A hollow screw in the top of a sewing head sets the pressure on the cloth. Vibration at 28 Hz would turn it, so this part locks it against the head.

- The screw is brass, M12 x 1, with a 16 mm head. At the middle setting, 8 mm of it shows between the head's top face and the screw's head; the upper 2 mm of that is a plain neck, thinner than the thread.
- The screw must still go down by at least 4 mm.
- A spring pushes the screw upward with up to 80 N.
- The nearest wall stands 9 mm from the screw's axis.
- The operator loosens and tightens it by finger, reaching in from one side.
- Damp air, oil. Quantity: 150 a year.

Thickness is the size that matters, because it is taken from the screw's travel. At 3.5 mm the ring leaves 4.5 mm of the 8 mm free and has three and a half turns of the fine thread. At the lowest setting it covers the plain neck, and one and a half turns still hold. That is enough, as they bear only the pull of the finger-tight ring; the spring's 80 N goes into the head's own thread.

The outside is 17 mm over the crests of its knurl. That stands 0.5 mm proud of the screw's head all round, so a finger can find it, and it clears the nearest wall by 0.5 mm. Both rims have 0.5 mm chamfers, so the knurl's grooves end short of the locking face.

Brass C360 is quick to turn. The bar is knurled, tapped M12 x 1 and parted off in one chucking, so the thread is square to the locking face. Nickel plate then keeps it from tarnishing in damp air.

A smooth ring slips in oily fingers, so the outside has a straight knurl: 52 grooves, 0.4 mm deep and about 1 mm apart. The 17 mm is measured over the finished crests, which keeps the 0.5 mm to the wall. As knurling raises the crests, the bar is first turned a little smaller.

The model, in FreeCAD:

```python
"""Lock ring."""

import FreeCAD as App
import Part
from FreeCAD import Vector

Z = Vector(0, 0, 1)

ADJUSTER_M = 12
ADJUSTER_HEAD = 16
LOCK_RING_T = 3.5
KNURLS, KNURL_DEPTH = 52, 0.4  # straight grooves; the ring's outside is measured over their crests

radius = (ADJUSTER_HEAD + 1) / 2
piece = Part.makeCylinder(radius, LOCK_RING_T)
rims = [e for e in piece.Edges if isinstance(e.Curve, Part.Circle)]
piece = piece.makeChamfer(0.5, rims)  # the chamfers are deeper than the knurl
piece = piece.rotated(Vector(0, 0, 0), Z, 90 / KNURLS)  # puts the seam in a groove, clear of the crests

# the knurl's 90 degree grooves
corners = [
    Vector(radius + KNURL_DEPTH, 0, 0),
    Vector(radius, KNURL_DEPTH, 0),
    Vector(radius - KNURL_DEPTH, 0, 0),
    Vector(radius, -KNURL_DEPTH, 0),
]
groove = Part.Face(Part.makePolygon(corners + corners[:1])).extrude(Z * LOCK_RING_T)
grooves = [groove.rotated(Vector(0, 0, 0), Z, (180 + 360 * i) / KNURLS) for i in range(KNURLS)]
piece = piece.cut(grooves)

piece = piece.cut(Part.makeCylinder(ADJUSTER_M / 2, LOCK_RING_T))

result = piece
Part.show(result)
```
